- Keeps fingers and mortar dust out of a small belt drive on the side of a robot's hand.
- It closes on a flat plate shaped like a band round two circles: 56 mm radius at x 0, and 41 mm at x 96.
- Inside: two pulleys, 33 mm across, at x 0 and x 75, whose hubs end 32 mm above the plate, and a tensioner 21 mm high beside them.
- The plate has four 3.4 mm holes at x 38, ±42 mm and x 70, ±37 mm. Screws come from the plate's far side, 2.9 × 19 mm tapping screws through 10 mm of plate.
- It swings close to fresh mortar, so it should be smooth and no more than 45 mm high.
- No load but knocks. 40 a year.

Forty covers a year don't pay for a mould, and a domed shape is awkward in sheet, so this one is printed in PA12 powder and painted. PA12 is tough enough for knocks and holds a thread-forming screw.

The rim follows the plate's outline exactly, which leaves no ledge for mortar. It is bedded on liquid sealant: a printed rim isn't flat enough to keep dust out dry, and its wide end lies over 100 mm from the nearest screw. The walls rise almost straight for the first 16 mm, where the screw bosses need the width. Then they round inward to a crown 39 mm high and 26 mm inside the rim, so the hand stays slim where it swings past the print.

The wall is 3 mm, so the inside is 36 mm high and the hubs have 4 mm to spare.

Four bosses, 13 mm across and 12 mm high, stand over the plate's holes. Each has a 2.3 mm pilot hole 10 mm deep, and the screw reaches 9 mm into it. The screws come from behind, so the outside stays plain.

CAD program (FreeCAD, mm):

```python
"""Belt cover."""

import math
import FreeCAD as App
import Part
from FreeCAD import Vector

CHEEK_OUTLINE = [(0, 0, 56), (96, 0, 41)]
COVER_RISE = [(0, 0), (16, 0.5), (28, 5), (35, 13), (39, 26)]  # height, inset
COVER_SCREWS = [(x, s * z) for x, z in ((38, 42), (70, 37)) for s in (-1, 1)]


def polar(radius, angle):
    return radius * math.cos(math.radians(angle)), radius * math.sin(math.radians(angle))


def shifted(spots, u, v):
    return [(a + u, b + v) for a, b in spots]


def tangents(circles):
    """Start, middle and end of the arc that a band makes on each circle (x, y, r), counter-clockwise."""
    normals = [math.degrees(math.atan2(b[1] - a[1], b[0] - a[0]) - math.acos((a[2] - b[2]) / math.dist(a[:2], b[:2]))) for a, b in zip(circles, circles[1:] + circles[:1])]
    return [shifted([polar(r, normals[k - 1] + (normals[k] - normals[k - 1]) % 360 * f) for f in (0, 0.5, 1)], x, y) for k, (x, y, r) in enumerate(circles)]


def hull(circles, inset=0, z=0):
    arcs = [[Vector(x, y, z) for x, y in arc] for arc in tangents([(x, y, r - inset) for x, y, r in circles])]
    edges = []
    for k, arc in enumerate(arcs):
        edges.append(Part.LineSegment(arcs[k - 1][2], arc[0]).toShape())
        edges.append(Part.Arc(*arc).toShape())
    return Part.Wire(edges)


def loft(sections):
    """A smooth solid through the sections."""
    return Part.makeLoft(sections, True, False, False, 8)


wall = 3
outside = loft([hull(CHEEK_OUTLINE, inset, z) for z, inset in COVER_RISE])
inside = loft([hull(CHEEK_OUTLINE, inset + wall, z * (1 - wall / COVER_RISE[-1][0])) for z, inset in COVER_RISE])
cover = outside.cut(inside)

bosses = []
for x, y in COVER_SCREWS:
    # the cylinder's seam is turned into the wall
    boss = Part.makeCylinder(13 / 2, 12).rotated(Vector(0, 0, 0), Vector(0, 0, 1), math.copysign(90, y))
    bosses.append(boss.translated(Vector(x, y, 0)))
cover = cover.fuse(bosses).removeSplitter()

screws = [Part.makeCylinder(2.3 / 2, 10, Vector(x, y, 0)) for x, y in COVER_SCREWS]
cover = cover.cut(screws)

result = cover
Part.show(result)
```
